This end of a wet-bench wafer rack stands on the tank floor, joins four lengthwise members and hangs from a hook, in acids, alkalis and water at 20 to 130 °C. From the middle of its base (y across, z up, x into the rack), it takes two rods at y ±55.5, z 19.5 mm, their ends 17.8 mm across with a flat 7.25 mm below the axis, and two rail ends, 15.3 × 29.8 mm, centred at y ±78.5, z 115.5, with screws at y ±80.25, z 116; all enter 2 mm, and M6 screws, 16 mm long with 9.4 × 3.9 mm heads, must reach 12 mm into them and stay flush outside. A hook foot sits at z 158 on M6 screws at y −26 and 5, reaching 12.5 mm down and pulling up to 42 N; liquid must pass through and drain, width is limited to 230 mm, and 100 are needed yearly.

Hot mixed acids and alkalis point to PTFE, and 100 a year to milling from sheet.

The 10 mm thickness comes from two sums. A 4 mm counterbore and a 2 mm seat leave 4 mm under each frame screw head, so a 16 mm screw reaches 12 mm into the rod or rail. In the top edge, an M6 thread leaves 2 mm of wall each side.

The seats are 18 mm round with a flat, and 15.5 × 30 mm, giving the ends 0.1 mm of play a side, and 0.25 mm at the flat. They carry the load and stop turning even if the screws creep loose.

A 92 mm window lets liquid through and saves about 144 g. It also drains the hook screws: their 5 mm tap holes run 47 mm down and break into it. A relief 81 mm wide and 5 mm high leaves two feet and a path for liquid beneath. Edges of both faces are chamfered 0.5 mm for gloved hands.

The model, in CadQuery:

```python
"""Left plate."""

import math

import cadquery as cq

WAFER, WAFER_PLAY = 150, 1.5  # side of the square, and room for PTFE to shrink in a cold rinse
THICK = 10  # plates and hooks
EDGE = 0.5  # chamfer on handled edges and on ends that enter a seat
THREAD = 6
CLEAR_D = 6.6
TAP_DRILL, TAP_DEPTH = 5, 16
EDGE_DRILL_DEPTH = 47  # the hook screws' holes drain into the window
PLATE_W, PLATE_H, PLATE_CLIP = 202, 158, 15
BASE_W, BASE_H, SHOULDER_Z = 178, 52, 74
RELIEF_W, RELIEF_H, RELIEF_R = 81, 5, 3.5
WINDOW_D, WINDOW_Z = 92, 76
CBORE_D, CBORE_DEPTH = 10, 4
SEAT_DEPTH = 2
SEAT_R = 2.5
RAIL_H, RAIL_T = 30, 15.5
RAIL_Z, RAIL_DROP = 116, 0.5  # the rail's middle lies below its screws, so it fits one way only
RAIL_SLOT_DEPTH = 5
TOOTH_OUT = 9.5  # tooth tips from the screws' axis
RAIL_MIDDLE = TOOTH_OUT - RAIL_T / 2
RAIL_Y = (WAFER + WAFER_PLAY) / 2 - RAIL_SLOT_DEPTH + TOOTH_OUT
ROD_D, ROD_Y, ROD_Z = 18, 55.5, 19.5
FLAT_Z = 7.5
HOOK_SCREW_Y = (-26, 5)
RAIL_AXES = [(side * RAIL_Y, RAIL_Z) for side in (-1, 1)]
ROD_AXES = [(side * ROD_Y, ROD_Z) for side in (-1, 1)]


def plate_blank():
    half = [(BASE_W / 2, 0), (BASE_W / 2, BASE_H), (PLATE_W / 2, SHOULDER_Z),
            (PLATE_W / 2, PLATE_H - PLATE_CLIP), (PLATE_W / 2 - PLATE_CLIP, PLATE_H)]
    relief = (
        cq.Workplane("YZ")
        .rect(RELIEF_W, 2 * RELIEF_H)
        .extrude(THICK, both=True)
        .edges("|X")
        .fillet(RELIEF_R)
    )
    return (
        cq.Workplane("YZ")
        .polyline(half + [(-y, z) for y, z in reversed(half)])
        .close()
        .moveTo(0, WINDOW_Z)
        .circle(WINDOW_D / 2)
        .extrude(THICK / 2, both=True)
        .cut(relief)
    )


def plate_seats(side):
    flat = math.sqrt((ROD_D / 2) ** 2 - FLAT_Z**2)  # half the width of the rod's flat
    return (
        cq.Workplane("YZ", origin=(-side * THICK / 2, 0, 0))
        .moveTo(ROD_Y - flat, ROD_Z - FLAT_Z)
        .threePointArc((ROD_Y, ROD_Z + ROD_D / 2), (ROD_Y + flat, ROD_Z - FLAT_Z))
        .close()
        .moveTo(RAIL_Y - RAIL_MIDDLE, RAIL_Z - RAIL_DROP)
        .rect(RAIL_T, RAIL_H)
        .extrude(side * SEAT_DEPTH)
        .edges("|X")
        .fillet(SEAT_R)
        .mirror("XZ", union=True)
    )


side = -1

outer_face = cq.Plane(origin=(side * THICK / 2, 0, 0), xDir=(0, side, 0), normal=(side, 0, 0))
result = (
    plate_blank()
    .faces("|X")
    .edges()
    .chamfer(EDGE)
    .copyWorkplane(cq.Workplane(outer_face))
    .pushPoints(ROD_AXES + RAIL_AXES)
    .cboreHole(CLEAR_D, CBORE_D, CBORE_DEPTH)
    .cut(plate_seats(side))
    .copyWorkplane(cq.Workplane("XY", origin=(0, 0, PLATE_H)))
    .pushPoints([(0, y) for y in HOOK_SCREW_Y])
    .cboreHole(TAP_DRILL, THREAD, TAP_DEPTH, EDGE_DRILL_DEPTH)
)
```
